Two axial fans, 40 x 40 x 20 mm and 31 g each, must stand side by side before a row of fins in a shaker that vibrates at up to 25 Hz. Take the chassis pads' top as z = 0, the fans' outer faces as x = 0 and their shared edge as y = 0: the fan centres are at y = ±20, z = 77, with bores of 37.4 mm and M3 holes on a 32 mm square. Two M4 threads in the pads lie at x = -9, y = ±20. A sealing foam frame, 94 mm wide from z = 37 to 99, needs a flat backing on the outer side, and the case wall is 8 to 10 mm outside the fans' faces. One bracket goes in each of 1,000 machines a year.

One flat face has to hold the fans on its inner side and back the sealing frame on its outer side. A single L of 2 mm mild steel, laser cut, bent once and zinc plated, does both and needs no forming tool. Its thickness leaves 6 to 8 mm to the case wall for the foam.

The upper part is 94 x 62 mm, the same as the frame. Two 37.4 mm openings match the fan bores, so the sheet does not narrow the air path. Each fan is held at two diagonal corners through 3.4 mm holes, enough for 31 g and half the screws.

Below the frame the sheet narrows to 56 mm, which still leaves 5.7 mm of metal outside the foot's 4.5 mm holes. The foot runs inward under the fans, 16 mm from their outer faces. Its holes end 4.7 mm before the bend begins, so bending does not pull them oval.

The part in build123d (millimetres):

```python
"""Fan bracket."""

from build123d import *

DRIVE_Y = 36
CHASSIS_Z = 13
PAD_H = 10
FAN = 40
FAN_HOLES = 32
FAN_BORE = 37.4
FAN_X = 85.8
FAN_Z = 100
INTAKE_W = 94
INTAKE_H = 62
SHEET = 2
FAN_SCREWS = [(FAN_X - 9, DRIVE_Y + s * 20) for s in (-1, 1)]
M3_CLEAR, M4_CLEAR = 3.4, 4.5
DECK_Z = CHASSIS_Z + PAD_H


def corners(pitch):
    return [(i * pitch[0] / 2, j * pitch[1] / 2) for i in (-1, 1) for j in (-1, 1)]


def rounded(*outline):
    """A polygon through (u, v, corner radius) points."""
    with BuildSketch() as polygon:
        with BuildLine():
            FilletPolyline(*[point[:2] for point in outline], radius=[point[2] for point in outline], close=True)
        make_face()
    return polygon.sketch


def strip(t, *path):
    """The side view of sheet bent along a mid-line, with an inside radius of one thickness."""
    with BuildSketch() as side:
        with BuildLine():
            FilletPolyline(*path, radius=1.5 * t)
        trace(line_width=t)
    return side.sketch


FAN_UP, FAN_FOOT, FAN_WAIST = FAN_Z - DECK_Z, FAN_X - FAN_SCREWS[0][0] + 7, 56
FAN_TOP = FAN_UP + FAN / 2 + 2


def fan_bracket_path(top):
    return [(-FAN_FOOT, SHEET / 2), (SHEET / 2, SHEET / 2), (SHEET / 2, top)]


def fan_bracket_face(low=0):
    """The bracket seen from the case wall, from the height low upward."""
    half = [(FAN_WAIST / 2, low, 0), (FAN_WAIST / 2, 10, 2), (INTAKE_W / 2, FAN_TOP - INTAKE_H, 3), (INTAKE_W / 2, FAN_TOP, 3)]
    with BuildSketch() as face:
        add(rounded(*half, *[(-y, z, r) for y, z, r in reversed(half)]))
        with Locations((-FAN / 2, FAN_UP), (FAN / 2, FAN_UP)):
            Circle(FAN_BORE / 2, mode=Mode.SUBTRACT)
            with Locations(corners((FAN_HOLES, FAN_HOLES))[::3]):
                Circle(M3_CLEAR / 2, mode=Mode.SUBTRACT)
    return face.sketch


with BuildPart() as bracket:
    with BuildSketch(Plane.XZ):
        add(strip(SHEET, *fan_bracket_path(FAN_UP + FAN)))
    extrude(amount=INTAKE_W, both=True)
    with BuildSketch(Plane.YZ):
        add(fan_bracket_face())
    extrude(amount=FAN, both=True, mode=Mode.INTERSECT)
    with Locations([(x - FAN_X, y - DRIVE_Y) for x, y in FAN_SCREWS]):
        Hole(M4_CLEAR / 2)

result = bracket.part
```
